Air pressure tries to push a soft finger off the spigot of its gripper. This part sits round the finger's neck, buried in its soft root, and must hold it there. It also presses the neck on the spigot to make the air seal.

Datum: centre of the neck, mm.

- Spigot: 13.7 wide, 13.4 high, corners 3.5.
- Neck over it: soft rubber, 14.9 × 14.6 outside with 4.1 corners. Its wall with a sealing bead is 0.8 thick, and needs about a quarter of squeeze.
- Plates above and below have beds whose floors are 17 apart. In each floor is a slot 12.6 long, 2.8 wide along the finger and 1.8 deep.
- Load: 52 N along the finger at the 3 bar proof pressure, shared by both plates.
- The soft neck must not be cut.
- Yearly need: 1,000.

A flat ring with two tabs does both jobs, so it can be cut by laser from 1.5 mm stainless 304 sheet with no bending. Tumbling then rounds the edges that touch the rubber.

The opening is 14.9 × 14.6 mm and leaves 0.6 mm all round the spigot. The 0.8 mm of wall and bead is pressed into that gap, a squeeze of 25%. The rim round the opening is 1.2 mm wide.

The tabs are 10 mm wide and measure 20 mm from end to end. Each enters its slot by 1.5 mm and stays 0.3 mm off the floor, so the plates close on their own stop and not on the collar. At 3 bar each tab carries 26 N over 10 × 1.5 mm, only 1.7 MPa in shear. Its corners are rounded by 0.8 mm.

The part in FreeCAD (millimetres):

```python
"""Collar."""

import FreeCAD as App
import Part
from FreeCAD import Vector

HUB_H = 15
BED_DEPTH = 1
FINGER_H = 16.4
PALM_CENTRE, PALM_R = (26, -32.5), 26
PALM_WALL = 3
SIDE_WALL = 1.5
CHAMBER_BACK = 10.2
CHAMBER_EDGE_R = 3.5
LINER_WALL = 0.6
CHAMBER_PALM = PALM_CENTRE[1] + PALM_R + PALM_WALL
SPIGOT_W, SPIGOT_H = CHAMBER_BACK - CHAMBER_PALM, FINGER_H - 2 * SIDE_WALL
COLLAR_T, COLLAR_RIM = 1.5, 1.2
TAB_W, TAB_H, TAB_R = 10, 1.5, 0.8


def rounded_plate(width, height, radius):
    """A plate of the collar's thickness, centred on the origin, with rounded corners."""
    plate = Part.makeBox(width, height, COLLAR_T, Vector(-width / 2, -height / 2, 0))
    corners = [e for e in plate.Edges if e.BoundBox.ZLength > COLLAR_T / 2]
    return plate.makeFillet(radius, corners)


def neck_section(grown=0):
    """The spigot's section, grown all round."""
    return rounded_plate(SPIGOT_W + 2 * grown, SPIGOT_H + 2 * grown, CHAMBER_EDGE_R + grown)


def collar_outline(grown=0):
    """A ring round the liner with a tab for each plate, grown all round."""
    ring = neck_section(LINER_WALL + COLLAR_RIM + grown)
    tabs = rounded_plate(TAB_W + 2 * grown, HUB_H + 2 * (BED_DEPTH + TAB_H + grown), TAB_R + grown)
    return ring.fuse(tabs).removeSplitter()


collar = collar_outline().cut(neck_section(LINER_WALL))

result = collar
Part.show(result)
```
